- Carries the glass code disc of a motor encoder on its spindle, from cold up to 100 °C, at 4,000 rpm. 50,000 a year.
- Datum: rear face of the spindle bearing's inner ring, 12.9 mm outside; rearward positive. The hub seats on this face.
- Spindle end: 7.97 mm across, up to 6 mm.
- Disc: 38 mm across, 1 mm thick, bore 12.2 mm, underside at 4.5 mm. It is centred under a microscope, then glued.
- Fixed parts around: a casting with a 16.5 mm bore up to 2 mm, a lamp that begins 14.1 mm from the axis, and a circuit board at 7 mm.

Heat decides the material. Glass grows by about 9 ppm/K and stainless 420 by about 10, so over 80 K the two differ by roughly 0.001 mm at the flange's edge. Aluminium, at 23, would differ by 0.013 mm and strain the glass.

The disc lies on a flange 24 mm across and 1.5 mm thick. This gives about 335 mm² for the glue and stays 2 mm from the lamp. The pilot above it is 12 mm, so the disc has 0.1 mm all round to be shifted until its track runs true.

Below the flange a 12.4 mm neck stands on the bearing's inner ring and turns freely inside the casting. The flange clears that casting by 1 mm, and the hub's end clears the board by 1 mm.

It is turned with the 8 mm bore, the bearing face and the disc's seat in one chucking, since any tilt between them would make the disc wobble.

The part in build123d (millimetres):

```python
"""Disc hub. z runs rearward, and the brief's datum, the inner ring's rear face, lies at z = 143 (HUB_Z)."""

from build123d import *

SMALL_BEARING = (10, 19, 5, 12.9)  # 6800
SMALL_SPRING = (18.6, 15.3, 0.25, 1)
SMALL_BEARING_Z = 132
SMALL_SPRING_Z = SMALL_BEARING_Z + SMALL_BEARING[2]
SECOND_BEARING_Z = SMALL_SPRING_Z + SMALL_SPRING[3]
HUB_Z = SECOND_BEARING_Z + SMALL_BEARING[2]
NECK_D = 12.4
HUB_END_Z = 149
HUB_BORE, HUB_FLANGE_D, HUB_FLANGE_T, HUB_PILOT_D = 8, 24, 1.5, 12
DISC_Z = 147.5


def section(points):
    """A half section to revolve about z, from corners (radius, z) or (radius, z, fillet)."""
    with BuildSketch() as half:
        with BuildLine():
            Polyline(*[p[:2] for p in points], close=True)
        make_face()
        for r, z, radius in [p for p in points if len(p) == 3]:
            fillet(half.vertices().sort_by_distance((r, z, 0))[0], radius)
    return Plane.XZ * half.sketch


HUB_SIDE = [(HUB_PILOT_D / 2 - 0.3, HUB_END_Z), (HUB_PILOT_D / 2, HUB_END_Z - 0.3), (HUB_PILOT_D / 2, DISC_Z), (HUB_FLANGE_D / 2, DISC_Z),
            (HUB_FLANGE_D / 2, DISC_Z - HUB_FLANGE_T), (NECK_D / 2, DISC_Z - HUB_FLANGE_T), (NECK_D / 2, HUB_Z)]

with BuildPart() as hub:
    revolve(section([(HUB_BORE / 2, HUB_END_Z), *HUB_SIDE, (HUB_BORE / 2 + 0.3, HUB_Z), (HUB_BORE / 2, HUB_Z + 0.3)]), Axis.Z)

result = hub.part
```
